This band surrounds a gate motor's gearbox and carries an anti-theft cage. We need 3,000 a year, for outdoor use.

Datum: middle of the front face, lower edge; x right, y back, z up, in mm.
- Gearbox inside: 260 x 170. Its pinion needs the middle 180 free at the back.
- Two 12 mm rods with 4 mm points run back at x ±114, z 34. They must hold the band before and behind the gearbox.
- A lock bar, 260 x 50, lies on the front: flat for 84, then swept back 7° each side.
- On the bar, 5 in front of the band, stands a housing 78 wide and 110 high. Cover its open back.
- A 5 mm lug with a tenon 18 high and 4 long, at x 3, z 34, pulls forward with 1,000 N.
- A 40 x 5 strap stands on each side at y 108, 300 over its outside, and lifts with 500 N in all.

The pinion rules out a closed ring, so the band ends in two rear tabs, 194 mm apart, which the rods pass through. It is 6 mm S355MC, laser cut and given ten bends of 6 mm inside radius, then zinc plated after welding.

The band is 50 mm high, like the bar. With the pull in the middle and the front corners as supports, it sees 500 N x 109 mm / 300 mm³ = 182 MPa, about half of yield. The middle rises to 104 mm over a width of 70 to cover the housing's back.

The front slots are 16 x 14 mm and the rear ones 17 x 14. They are wider than high, because bending and welding errors add up sideways. The mortise has 0.5 mm of play, and the tenon stops 2 mm short of the inside face, which leaves a pocket for a plug weld.

CAD program (CadQuery, mm):

```python
"""Collar."""

from math import cos, radians, sin, tan
import cadquery as cq

PLATE = 5
COLLAR_T = 6
CORNER_R = 2
SEAM_GAP = 0.5  # between plates that are welded
BAND_H = 50
COLLAR_W, COLLAR_D = 300, 197
FLAT_W = 84  # the flat middle of the front
SWEEP = 7  # each half of the front runs back by this angle
FRONT_W = 288
SIDE_FROM, SIDE_TO = 44, 172
REAR_W, REAR_GAP = 272, 194
BACK_W, BACK_H, BACK_R = 70, 104, 6  # the front's middle rises to shut the shroud's back
ROD_PITCH = 228
ROD_Z = 34
SLOT_H, REAR_SLOT = 14, 17
FRONT_SLOT = 16
KEY_X = 3
LOCK_Z = 59
SHACKLE_R = 25
TENON_W = 18
LUG_Z = LOCK_Z - SHACKLE_R


def front_y(x, out=0):
    """The swept front at x, or a face that lies `out` in front of it."""
    return (abs(x) - FLAT_W / 2) * tan(radians(SWEEP)) - out / cos(radians(SWEEP))


def mirrored(half):
    return [(-x, y) for x, y in reversed(half) if x] + half


def swept_face(side, out):
    """The plane `out` in front of the left (-1) or right (1) half of the front, with its origin on the rod's axis."""
    x = side * ROD_PITCH / 2
    angle = radians(side * SWEEP)
    return cq.Plane(
        origin=(x, front_y(x, out), ROD_Z),
        xDir=(cos(angle), sin(angle), 0),
        normal=(sin(angle), -cos(angle), 0),
    )


COLLAR_LINE = mirrored([(FLAT_W / 2, 0), (FRONT_W / 2, front_y(FRONT_W / 2)), (COLLAR_W / 2, SIDE_FROM),
                        (COLLAR_W / 2, SIDE_TO), (REAR_W / 2, COLLAR_D)])

# a closed band, then the gap in its rear
collar = (
    cq.Workplane("XY")
    .polyline(COLLAR_LINE).close()
    .extrude(BAND_H)
    .edges("|Z").fillet(2 * COLLAR_T)
    .faces("|Z").shell(-COLLAR_T)
)
rear_gap = (
    cq.Workplane("XY", origin=(0, COLLAR_D, 0))
    .box(REAR_GAP, 4 * COLLAR_T, BAND_H, centered=(True, True, False))
)
collar = collar.cut(rear_gap).edges("|Y").edges(">Y").fillet(CORNER_R)

# shuts the shroud's back
back = (
    cq.Workplane("XY")
    .box(BACK_W, COLLAR_T, BACK_H, centered=(True, False, False))
    .edges("|Y").fillet(BACK_R)
)
collar = collar.union(back)

# the lug's mortise
mortise = (
    cq.Workplane("XY", origin=(KEY_X, COLLAR_T / 2, LUG_Z))
    .box(PLATE + SEAM_GAP, COLLAR_T, TENON_W + SEAM_GAP)
)
collar = collar.cut(mortise)

# front rod slots
for side in (-1, 1):
    front_slot = (
        cq.Workplane(swept_face(side, -COLLAR_T / 2))
        .slot2D(FRONT_SLOT, SLOT_H)
        .extrude(COLLAR_T, both=True)
    )
    collar = collar.cut(front_slot)

# rear rod slots
rear_slots = (
    cq.Workplane("XZ", origin=(0, COLLAR_D, 0))
    .pushPoints([(-ROD_PITCH / 2, ROD_Z), (ROD_PITCH / 2, ROD_Z)])
    .slot2D(REAR_SLOT, SLOT_H)
    .extrude(COLLAR_T)
)
collar = collar.cut(rear_slots)

result = collar
```
